- Removable cover for the service opening in the side of a machine's drive box; the mains lead also enters here.
- Datum: centre of the opening, which is 222 long and 162 high with 8 mm corners, in a flat 1.5 mm panel.
- Four M5 press nuts in the panel, at 123 to each side and 93 above and below.
- The lead is 8 thick and comes through an M16 cable gland, 80 toward the front and 50 below the centre. The gland's lock nut is 20 across flats.
- It must keep out settling powder. The only load is a tug on the lead.
- 100 a year.

A flat plate is enough, since it lies on a flat panel and bears almost nothing. I cut it by laser from 1.5 mm DC01, 270 × 210 with 3 mm corners, and powder coat it.

It laps the opening by 24 mm all round. The screws sit in the middle of that lap, 12 from the hatch's edge and 12 from the opening, so the press nuts have sheet on every side and dust has a long way in.

The screw holes are 5.5, which takes up the scatter of the nuts. The gland's hole is 16.2. Its lock nut stays about 19 mm inside the opening's edges, so the hatch comes off with the gland still fitted.

The part in CadQuery (millimetres):

```python
"""Hatch."""

import cadquery as cq

SHEET = 1.5
CLEAR = {3: 3.4, 4: 4.5, 5: 5.5, 6: 6.6, 8: 9, 10: 11, 12: 13.5}  # ISO 273 medium
HATCH_Y = 390
HATCH_Z = 265
HATCH_L = 270
HATCH_H = 210
HATCH_EDGE = 12
GLAND_HOLE, MAINS_GLAND = 16.2, (310, 215)

hatch = (
    cq.Workplane("YZ")
    .rect(HATCH_L, HATCH_H)
    .extrude(SHEET)
    .edges("|X")
    .fillet(3)
    .faces(">X")
    .workplane(origin=(0, 0, 0))
    .rarray(HATCH_L - 2 * HATCH_EDGE, HATCH_H - 2 * HATCH_EDGE, 2, 2)
    .hole(CLEAR[5])
    .pushPoints([(MAINS_GLAND[0] - HATCH_Y, MAINS_GLAND[1] - HATCH_Z)])
    .hole(GLAND_HOLE)
)

result = hatch
```
